- Job: upper half of a reducer's output carrier, and ring gear of its planetary input.
- Datum: z = 0 is the face toward the discs, which need 0.1 mm of air below it.
- Planets: three, 21 teeth, module 0.9, 20°, on 18.9 mm radius, from z = 25.5 to 37.5. Each mesh carries up to 420 N. Washers on them reach 26.9 mm radius, up to z = 38.6.
- Carrier pins: twelve on a 102 mm circle as assembled, 13.03 mm across, pressed in; heads 15 mm across bear at z = 31.9. Each brings 3.3 kN. Pressing them in swells the pin circle and the shaft bearing's seat by about 0.025 mm, and the plate's outside by more.
- Main bearing: 130 bore, 24 wide, from z = 0.4, with a 0.5 mm shim above it.
- Shaft bearing: cup 80 mm outside, back at z = 20.1, fitted after the pins.
- Cover: fixed, 120 mm opening; above z = 31.4 it reaches in to that opening from 144 mm. Dust and grease should find only a narrow gap.
- Yearly need: 1,500.

Planets of 21 teeth on 18.9 mm radius call for a ring of 63. I put it in a boss on the plate itself, with 12 mm of steel behind the tooth roots. The teeth are broached, so both ends must be open: a 73 mm bore below and a 64 mm counterbore above clear the 59 mm root circle. They are 12.5 mm wide and cover the planets at both ends.

The plate is forged in 42CrMo4 and tempered to 30 HRC; only the teeth are induction hardened.

The swelling decides three sizes. The cup's seat is cut to 79.95 mm and the pin circle to 101.975, both 0.025 under their final size; once the pins are in, the cup sits 0.025 tight. Only 4.5 mm separates pin holes and seat. The third is the main bearing's journal: it lies outside the pins and grows more than the seat, about in proportion to diameter, by 0.025 × 130 / 80 = 0.04 mm. Finished to 130.025 mm before the pins, it would end at about 130.065 and sit about 0.065 tight, over twice what it should. So it is first turned to 130.2 mm, and ground to 130.025 mm once the pins are in, true to the cup's seat. The pins stand 7.5 mm inside it, clear of the wheel. The program draws the journal as ground.

Outside, a 140 mm shoulder at z = 24.9 backs the shim. A step, 1 mm down at 119 mm diameter, runs 0.5 mm from the cover both ways and makes the labyrinth.

The part in CadQuery (millimetres):

```python
"""Ring gear plate."""

from math import acos, cos, degrees, pi, radians, sin, tan
import cadquery as cq

BREAK, EDGE, LEAD = 0.3, 0.5, 1.0  # chamfers: broken edge, outer edge, lead-in
CORNER = 0.8  # radius in turned corners
HOUSING_H = 88
PLATE_T = 12
MAIN_D = 130
MAIN_W = 24
MAIN_SHOULDER_D = 140
SHIM_T = 0.5
SHAFT_OD = 80
SHAFT_W = 17
SHAFT_SHOULDER_D = 73
SEAT_FIT = 0.025
RING_H = 35
DISC_T, DISC_GAP, DISC_FLOAT = 16, 2, 0.1
CAM_FLOAT = 0.2
CAM_SPACER_T = 3
PINS = 12
PIN_CIRCLE = 102
PIN_D = 13
PIN_SWELL = 0.025  # off the diameters of its cup seat and pin circle
FLANGE_PROUD = 12  # from the output flange's face, where the Z_ levels start, to the lower cover's rim
FLOOR_D, FLOOR_DEPTH = 119, 7  # the face under the pin heads, below the outer face of the cover's rim
FLOOR_STEP = 1
BOSS_D, BOSS_H, BOSS_BORE, BOSS_BORE_H = 83, 11.5, 64, 5.5
MODULE, PRESSURE_ANGLE, DEDENDUM = 0.9, 20, 1.25
BACKLASH = 0.03  # off each tooth, the pinion's too, which lets the pinion stand 0.08 off centre
SUN_TEETH = 21
PLANET_TEETH = 21
RING_TEETH = SUN_TEETH + 2 * PLANET_TEETH
RING_TIP_D = 55
RING_FACE = 12.5
STUD_START = 35
Z_HOUSING = FLANGE_PROUD + PLATE_T
Z_INPUT_PLATE = Z_HOUSING + HOUSING_H
Z_FACE = Z_INPUT_PLATE + PLATE_T
Z_MID = Z_HOUSING + HOUSING_H / 2
Z_MAIN_HIGH = Z_MID + RING_H / 2
Z_DISC_HIGH = Z_MID + DISC_GAP / 2
Z_GEAR_PLATE = Z_DISC_HIGH + DISC_T + DISC_FLOAT
Z_CAM_HIGH = Z_DISC_HIGH + DISC_T + CAM_FLOAT
Z_BEARING_HIGH = Z_CAM_HIGH + CAM_SPACER_T
Z_FLOOR = Z_FACE - FLOOR_DEPTH
Z_TEETH = Z_FLOOR + BOSS_H - BOSS_BORE_H - RING_FACE
CHAMFER, FILLET = "chamfer", "fillet"


def polar(radius, angle):
    return radius * cos(radians(angle)), radius * sin(radians(angle))


def half_section(corners):
    """The sketch of a turned piece, from corners (radius, z) or (radius, z, CHAMFER or FILLET, size)."""
    section = cq.Sketch().face(cq.Wire.makePolygon([cq.Vector(*corner[:2]) for corner in corners], close=True))
    for r, z, kind, size in [corner for corner in corners if len(corner) == 4]:
        section.vertices(cq.selectors.NearestToPointSelector((r, z, 0)))
        if kind == CHAMFER:
            section.chamfer(size)
        else:
            section.fillet(size)
        section.reset()
    return section


def flank(teeth, thickness, inner_r, outer_r):
    """Points (radius, angle from the tooth's middle) on an involute, for a tooth so thick on its pitch circle."""
    pitch_r, alpha = MODULE * teeth / 2, radians(PRESSURE_ANGLE)
    base_r = pitch_r * cos(alpha)
    radii = [inner_r + (outer_r - inner_r) * (k / 5) ** 1.5 for k in range(6)]
    rolls = [acos(base_r / r) for r in radii]
    return [(r, degrees(thickness / 2 / pitch_r + tan(alpha) - alpha - tan(roll) + roll)) for r, roll in zip(radii, rolls)]


def gear_outline(teeth, thickness, inner_r, outer_r, start=0):
    """The outline of the room inside a ring gear, with a gap at the angle start."""
    side, pitch = flank(teeth, thickness, inner_r, outer_r), 360 / teeth
    foot, tip = side[0][1], side[-1][1]
    outline = cq.Workplane("XY").moveTo(*polar(inner_r, start - foot))
    for middle in [start + k * pitch for k in range(teeth)]:
        outline = (
            outline.spline([polar(r, middle - angle) for r, angle in side[1:]], includeCurrent=True)
            .threePointArc(polar(outer_r, middle), polar(outer_r, middle + tip))
            .spline([polar(r, middle + angle) for r, angle in side[-2::-1]], includeCurrent=True)
            .threePointArc(polar(inner_r, middle + pitch / 2), polar(inner_r, middle + pitch - foot))
        )
    return outline.close()


MAIN_JOURNAL_R, CUP_SEAT_R = (MAIN_D + SEAT_FIT) / 2, (SHAFT_OD - SEAT_FIT) / 2
GEAR_SHOULDER = Z_MAIN_HIGH + MAIN_W + SHIM_T - Z_GEAR_PLATE
GEAR_FLOOR = Z_FLOOR - Z_GEAR_PLATE
GEAR_TOP = GEAR_FLOOR + BOSS_H
GEAR_TEETH = Z_TEETH - Z_GEAR_PLATE
GEAR_SEAT = Z_BEARING_HIGH + SHAFT_W - Z_GEAR_PLATE
GEAR_CUP_R = CUP_SEAT_R - PIN_SWELL / 2
# The main bearing's journal is drawn as ground, with the pins in; until then it stays at 130.2, as turned.
RING_GEAR_PLATE_SECTION = [
    (GEAR_CUP_R, 0, CHAMFER, EDGE),
    (MAIN_JOURNAL_R, 0, CHAMFER, LEAD),
    (MAIN_JOURNAL_R, GEAR_SHOULDER, FILLET, CORNER / 2),
    (MAIN_SHOULDER_D / 2, GEAR_SHOULDER, CHAMFER, BREAK),
    (MAIN_SHOULDER_D / 2, GEAR_FLOOR - FLOOR_STEP, CHAMFER, EDGE),
    (FLOOR_D / 2, GEAR_FLOOR - FLOOR_STEP, FILLET, CORNER / 2),
    (FLOOR_D / 2, GEAR_FLOOR, CHAMFER, BREAK),
    (BOSS_D / 2, GEAR_FLOOR, FILLET, CORNER),
    (BOSS_D / 2, GEAR_TOP, CHAMFER, EDGE),
    (BOSS_BORE / 2, GEAR_TOP, CHAMFER, EDGE),
    (BOSS_BORE / 2, GEAR_TEETH + RING_FACE, FILLET, CORNER / 2),
    (RING_TIP_D / 2, GEAR_TEETH + RING_FACE, CHAMFER, BREAK),
    (RING_TIP_D / 2, GEAR_TEETH),
    (SHAFT_SHOULDER_D / 2, GEAR_TEETH, FILLET, CORNER),
    (SHAFT_SHOULDER_D / 2, GEAR_SEAT, CHAMFER, BREAK),
    (GEAR_CUP_R, GEAR_SEAT, FILLET, CORNER / 2),
]
RING_GAP = pi * MODULE / 2 + BACKLASH
RING_ROOT_R = MODULE * (RING_TEETH / 2 + DEDENDUM)
BROACH_CORE_R = RING_TIP_D / 2 - 0.1  # the gaps begin inside the turned tip circle

plate = cq.Workplane("XZ").placeSketch(half_section(RING_GEAR_PLATE_SECTION)).revolve(360, (0, 0, 0), (0, 1, 0))
gaps = gear_outline(RING_TEETH, RING_GAP, BROACH_CORE_R, RING_ROOT_R, STUD_START).extrude(GEAR_TOP)
plate = plate.cut(gaps)
plate = (
    plate.copyWorkplane(cq.Workplane("XY", origin=(0, 0, GEAR_FLOOR)))
    .polarArray((PIN_CIRCLE - PIN_SWELL) / 2, 0, 360, PINS)
    .cskHole(PIN_D, PIN_D + 2 * BREAK, 90)
)

result = plate
```
